- Lever on a foam control surface; a servo's pushrod moves the surface through it. One shape serves two ailerons and the elevator.
- Datum: hinge axis; "aft" is behind it, "out" is away from it toward the pushrod's side.
- Pushrod's ball: centre 9.5 mm aft and 14 mm out; 4.8 mm in diameter, 5 mm wide over its ends, held by an M2 × 12 screw with a nut. The link around it is 6.6 mm across and must stay free over 20° each way.
- Surface: solid foam, its skin about 2 to 6 mm out from the axis. On the ailerons the opposite skin lies only about 2.5 to 3 mm to the other side of the axis.
- A 2 mm carbon rod is glued in across the surface, 12.5 mm aft and 0.9 mm out.
- A jammed servo pulls or pushes with 16 N.
- Number: 18,000 a year.

The load comes from a ball and ends in weak foam, so the horn holds the ball on both sides and hands its force to the carbon rod.

Two cheeks stand 5 mm apart at the eye, the exact width of the ball, so the screw clamps without bending them. With the load between the cheeks, it doesn't twist the horn. Each is about 1.3 mm thick there: 16 N on two 2.1 mm holes is 3 MPa, which PA6 carries easily. The cheeks thicken to 1.5 mm at the foot, which is also their draft.

The foot runs from 6.7 to 25 mm aft, since a long foot turns the rocking moment into low pressure on the foam. Below it the cheeks go on as tangs, 3.6 mm deep at the toe and 2.5 mm at the heel. A 2.1 mm hole through both takes the carbon rod, so a pull on the horn also goes into the rod and its long glue line.

The part in build123d (millimetres):

```python
"""Horn."""

import math
from build123d import *

GLUE = 0.1
DRAFT = 2  # degrees, where a prism isn't given its own; the cheeks get 0.6
STIFFENER_D = 2
STIFFENER_AFT = 12.5
HORN_EYE, HORN_EYE_D, HORN_EYE_R, HORN_END, HORN_FOOT, HORN_WALL = (9.5, 14), 2.1, 2.8, 25, 2, 1.5  # aft of the hinge and out from its axis
TANG_DEEP = (3.7, 2.6)  # the horn's cheeks go on into the foam, at its toe and its heel; the stiffener is threaded through both
BALL_W = 5


def tan(degrees):
    return math.tan(math.radians(degrees))


def flipped(shape):
    return shape.mirror(Plane.YZ)


def block(x0, x1, y0, y1, z0, z1):
    return Solid.make_box(x1 - x0, y1 - y0, z1 - z0, Plane((x0, y0, z0)))


def oblong(x0, x1, y0, y1):
    return [(x0, y0), (x1, y0), (x1, y1), (x0, y1)]


def slab(outline, x0=-400, x1=400):
    """A side view (y, z), drawn out across the airplane."""
    return Solid.extrude(Face(Wire.make_polygon([(x0, y, z) for y, z in outline])), (x1 - x0, 0, 0))


def plan(outline, inset=0, radius=0):
    face = Face(Wire.make_polygon(outline))
    if inset:
        face = Face(face.outer_wire().offset_2d(-inset, Kind.INTERSECTION))
    face = face.fillet_2d(radius, face.vertices()) if radius else face
    return face if face.normal_at().Z > 0 else -face


def prism(outline, z0, z1, draft=DRAFT):
    """A plan at z0, drawn up or down to z1; it narrows on the way by the draft."""
    face = outline if isinstance(outline, Face) else plan(outline)
    face = face if face.normal_at().Z > 0 else -face
    way = (0, 0, abs(z1 - z0))
    body = Solid.extrude_taper(face, way, draft) if draft else Solid.extrude(face, way)
    return Pos(0, 0, z0) * (body if z1 > z0 else body.mirror(Plane.XY))


def rod(d, start, end):
    way = Vector(end) - Vector(start)
    return Solid.make_cylinder(d / 2, way.length, Plane(start, z_dir=way))


def both(*shapes):
    return [*shapes, *map(flipped, shapes)]


STIFFENER = (STIFFENER_AFT, HORN_FOOT - STIFFENER_D / 2 - GLUE)  # just under the horn's foot

(eye_y, eye_z), top = HORN_EYE, HORN_FOOT + HORN_WALL
front, inner = eye_y - HORN_EYE_R, BALL_W / 2 - (eye_z - top) * tan(0.6)
with BuildPart() as horn:
    with BuildSketch(Plane.YZ):
        with BuildLine():
            Polyline((HORN_END, top), (front, top), (front + 0.2, eye_z))
            ThreePointArc((front + 0.2, eye_z), (eye_y, eye_z + HORN_EYE_R), (eye_y + 2.3, eye_z + 1.4))
            RadiusArc((eye_y + 2.3, eye_z + 1.4), (HORN_END - 0.1, top + 1), -30)
            Line((HORN_END - 0.1, top + 1), (HORN_END, top))
        make_face()
    extrude(amount=BALL_W, both=True)
    add(Compound(both(prism(oblong(inner, inner + HORN_WALL, 0, HORN_END + 2), top, eye_z + 4, 0.6))), mode=Mode.INTERSECT)
    add(block(-inner - HORN_WALL, inner + HORN_WALL, front, HORN_END, HORN_FOOT, top))
    toe, heel = (HORN_FOOT - deep + GLUE for deep in TANG_DEEP)
    add(both(slab([(front, HORN_FOOT), (front + 0.4, toe), (HORN_END - 0.3, heel), (HORN_END, HORN_FOOT)], inner, inner + HORN_WALL)))
    add([rod(HORN_EYE_D, (-BALL_W, *at), (BALL_W, *at)) for at in (HORN_EYE, STIFFENER)], mode=Mode.SUBTRACT)

result = horn.part
```
